Each side of a robot arm's stand has an electrical box that lies on two sloping members. These also brace the middle frame. Design one that fits all four places.

Take as datum the outer end of the member's top edge, where it meets the level top of a 25.4 mm wide rail. The upper end meets an upright steel face 168.6 mm further in. There the top edge is flush with a bar 146.6 mm above the rail.

The box is held by two M5 studs, which stand on the top face 8 and 204 mm up from the datum.

The box weighs about 5 kg, shared by two members. If the arm pulls the stand to the point of tipping, the foot of one member passes up to 410 N vertically into the rail. Dry indoor air. Four are needed in the year.

The two end points set the angle: 146.6 up over 168.6 along is 41°. The top edge is then 223.5 mm long.

I use 25.4 mm square S235 tube with a 3 mm wall. It is as wide as the rail, and its flat top takes the weld studs. One saw cut lies level on the rail and the other is plumb against the frame, so both ends meet their neighbours all round for welding. The underside is shorter, at 172 mm.

A vertical force of 410 N means 410 / sin 41° = 625 N along the tube. On about 216 mm², measured through a cross hole, that is 3 MPa. The wall is therefore chosen for welding, not strength.

The tube is symmetrical about its length, so one piece serves left and right. Two 6.6 mm holes cross it, 33 and 181 mm from the toe.

The model, in CadQuery:

```python
"""Slope, lying along x: the brief's datum, the toe of the top edge, is at (0, 0, 12.7), and z = 0 is the tube's middle line."""

from math import radians, sin, tan
import cadquery as cq

TUBE, TUBE_WALL, TUBE_CORNER = 25.4, 3, 4
TRESTLE_HEIGHT = 172
SLOPE_ANGLE = 41
SLOPE_HOLE, SLOPE_HOLES_AT = 6.6, (33, 181)  # from the toe
SLOPE_LENGTH = (TRESTLE_HEIGHT - TUBE) / sin(radians(SLOPE_ANGLE))


def tube_bar(size, corner):
    # overlong at both ends, to be trimmed by the end cuts
    return (
        cq.Workplane("YZ", origin=(-TUBE, 0, 0))
        .rect(size, size)
        .extrude(SLOPE_LENGTH + 2 * TUBE)
        .edges("|X")
        .fillet(corner)
    )


tube = tube_bar(TUBE, TUBE_CORNER).cut(tube_bar(TUBE - 2 * TUBE_WALL, TUBE_CORNER - TUBE_WALL))

# level cut on the rail, plumb cut against the trestle
slant = tan(radians(SLOPE_ANGLE))
side = (
    cq.Workplane("XZ", origin=(0, 0, TUBE / 2))
    .polyline([
        (-TUBE / slant, TUBE),
        (SLOPE_LENGTH + TUBE * slant, TUBE),
        (SLOPE_LENGTH - 2 * TUBE * slant, -2 * TUBE),
        (2 * TUBE / slant, -2 * TUBE),
    ])
    .close()
    .extrude(TUBE, both=True)
)

holes = (
    cq.Workplane("XZ")
    .pushPoints([(x, 0) for x in SLOPE_HOLES_AT])
    .circle(SLOPE_HOLE / 2)
    .extrude(TUBE, both=True)
)

result = tube.intersect(side).cut(holes)
```
